Pallet chains need something to slide on. Each chain is 30 mm wide, and its underside runs 20 mm above the conveyor's cross ties. A steel bar, 30 mm wide and 15 high, already lies on the ties beneath it. A pallet puts about 0.5 kN on each chain.

Distances are from the outer end of a half track, which is 4,420 mm long and meets its mirror image at the other end. Sprocket teeth reach in to 211 mm. Ties with M6 threads under the chain lie at 300, 800, 1,300, 1,870, 3,300, 3,850 and 4,370 mm in both halves. The bar's own flush screws use 300, 1,300, 3,300 and 4,370; we can pierce the bar at any other tie.

The hall runs from 15 to 35 °C. Keep the chain from wandering sideways. 160 a year.

Between chain and bar there are 5 mm, so the strip is a channel of acetal with a 5 mm web. Acetal slides well against steel without constant oiling. The stock is sawn to 4,187 mm, drilled and countersunk.

Lips 5 mm high and 32 mm apart guide the chain with 1 mm on each side. Legs below, 30.4 mm apart, straddle the bar and keep the strip in line.

Acetal grows about 0.11 mm per metre and kelvin, so only one screw holds it, at 1,870 mm. Of the free ties, that one is nearest the middle. The long side then grows 2.54 x 0.11 x 20 = 5.6 mm over the hall's range. The strip stops 8 mm short of the half track's end, so two neighbours have 16 mm between them. The short side grows 3.6 mm, toward teeth that are 14 mm away.

The part in build123d (millimetres):

```python
"""Wear strip."""

from collections import namedtuple
from build123d import *

CLEAR = {3: 3.4, 4: 4.5, 5: 5.5, 6: 6.6, 8: 9, 10: 11, 12: 13.5, 16: 17.5, 20: 22, 24: 25}  # ISO 273 medium; M24 fine
CHAIN_HALF = 4420
COMMON_TIES = (300, 800, 1300, 1870, 3300, 3850, 4370)
CHAIN_W = 30
SPROCKET_D = 80
X, Y, Z = Vector(1, 0, 0), Vector(0, 1, 0), Vector(0, 0, 1)


def facing(normal, x=0, y=0, z=0):
    """The plane through a point that looks along an axis; its own x is X, or Y where it looks along X."""
    return Plane((x, y, z), Y if abs(normal.X) > 0.5 else X, normal)


Drilled = namedtuple("Drilled", "plane points d depth")
STRIP_BAR, STRIP_TOP, STRIP_LIP, STRIP_GAP = (CHAIN_W, 15), SPROCKET_D / 2 - 20, 5, 16
STRIP_ENDS = (225, CHAIN_HALF - STRIP_GAP / 2)
STRIP_TIE = COMMON_TIES[3]
STRIP_SIDE = [(CHAIN_W / 2 + x, y) for x, y in ((0.2, STRIP_BAR[1]), (0.2, 7), (4, 7), (4, STRIP_TOP + STRIP_LIP), (1, STRIP_TOP + STRIP_LIP), (1, STRIP_TOP))]
WEAR_STRIP = STRIP_SIDE + [(-x, y) for x, y in reversed(STRIP_SIDE)]
STRIP_HOLE = Drilled(facing(Y, y=STRIP_TOP), [(0, -STRIP_TIE)], CLEAR[6], STRIP_TOP)


def countersink(holes):
    with Locations(*[holes.plane.location * Pos(*p) for p in holes.points]):
        CounterSinkHole(holes.d / 2, 7, holes.depth, 90)


with BuildPart() as strip:
    with BuildSketch(Plane.XY.offset(STRIP_ENDS[0])):
        Polygon(*WEAR_STRIP, align=None)
    extrude(amount=STRIP_ENDS[1] - STRIP_ENDS[0], dir=Z)
    countersink(STRIP_HOLE)

result = strip.part
```
